In a sextant's fine adjustment, an M3 × 0.5 stainless screw pulls on a small swivelling nut held in a brass block.

1. Datum: the point where the screw's axis crosses the nut's upright swivel axis.
2. The block has a 60° conical seat facing down, 5.2 mm across at its mouth, 2.4 mm above the datum, with a 4 mm hole above it.
3. The nut reaches up through the block and a 4.5 mm slot in a cover, whose top is at 7.75 mm.
4. A leaf spring, 0.4 mm thick with a 2.2 mm hole, lies on the nut's top at 8.5 mm. It is held by an M2 × 3 screw and pulls the nut upward.
5. One wall of the block stands 3.5 mm from the swivel axis.
6. Load along the screw: 15 N. The nut swivels about a degree.
7. Thread play of 0.02 mm already shows in the reading, so play must be removable at the bench.
8. Greased; 200 a year.

Two kinds of shake have to go: between nut and seat, and in the thread. A 60° cone on the post, drawn up by the leaf spring, centres itself and still swivels. For the thread, a 1 mm slit runs from the screw hole down through the open end, and the fitter pinches it until the play is gone.

I turn the post from phosphor bronze, which runs well on stainless steel under grease, then tap the cross hole and mill the slit. No coat goes on, as it would upset both fits.

The body is 6 mm in diameter. That leaves 1.5 mm beside the M3 thread, gives 5.2 mm of engagement at the hole's sides and 6 mm at its top, and clears the wall by 0.5 mm. Above the cone a 3.96 mm pin passes through the block and cover and ends at 8.5 mm, where the leaf lies. It is tapped M2, with 3.8 mm of full thread for the leaf's screw.

CAD program (CadQuery, mm):

```python
"""Tangent nut."""

from math import radians, sin, tan
import cadquery as cq

GAP = 0.05
PLAY = 0.04
PITCH = {2: 0.4, 2.5: 0.45, 3: 0.5, 4: 0.7, 14: 1, 16: 0.5, 18: 0.5, 21: 0.75}  # ISO metric, fine from M14
LIMB_T = 1.5
ARM_Z, ARM_T = LIMB_T + GAP, 2.5
ARM_TOP = ARM_Z + ARM_T
COVER_T = 2.5
TANGENT_Z = -1.2
NUT_SEAT, SWIVEL_D, SWIVEL_PIN, NUT_THREAD = 1.2, 6, 4, 3.8
SEAT_D, SEAT_ANGLE = 5.2, 60  # the nut swivels in a cone seat, which leaves it no shake
LEAF_WING = 9
LEAF_ANGLE = 5
LEAF_Z = ARM_TOP + COVER_T + LEAF_WING * sin(radians(LEAF_ANGLE))


def section(*points):
    """The half section of a turned piece, through (diameter, z) corners."""
    return cq.Workplane("XZ").polyline([(d / 2, z) for d, z in points]).close()


def blind(d, mouth, end):
    """Corners of a tapped blind hole, from its mouth to the drill's point."""
    p = PITCH[d] if end > mouth else -PITCH[d]
    core = d - PITCH[d]
    return [(d, mouth), (d, end), (core, end), (core, end + 2 * p), (0, end + 2 * p + 0.3 * core * p / PITCH[d])]


def swivel_section(seat, top, pin, depth):
    """The half section of a post with a cone and a tapped pin; z = 0 is at the screw's axis."""
    cone = [(d, seat + (SEAT_D - d) / 2 / tan(radians(SEAT_ANGLE / 2))) for d in (SWIVEL_D, pin)]
    return section((0, -3.5), (SWIVEL_D - 0.6, -3.5), (SWIVEL_D, -3.2), *cone, (pin, top), *blind(2, top, top - depth))


nut = (
    swivel_section(NUT_SEAT - TANGENT_Z, LEAF_Z - TANGENT_Z, SWIVEL_PIN - PLAY, NUT_THREAD)
    .revolve(360, (0, 0, 0), (0, 1, 0))
    .cut(cq.Workplane("XZ").circle(3 / 2).extrude(SWIVEL_D, both=True))
)
slit = cq.Workplane("XY").box(1, SWIVEL_D, SWIVEL_D, centered=(True, True, False)).translate((0, 0, -SWIVEL_D))
nut = nut.cut(slit)  # the fitter pinches this slit to take out backlash; drawn open

result = nut
```
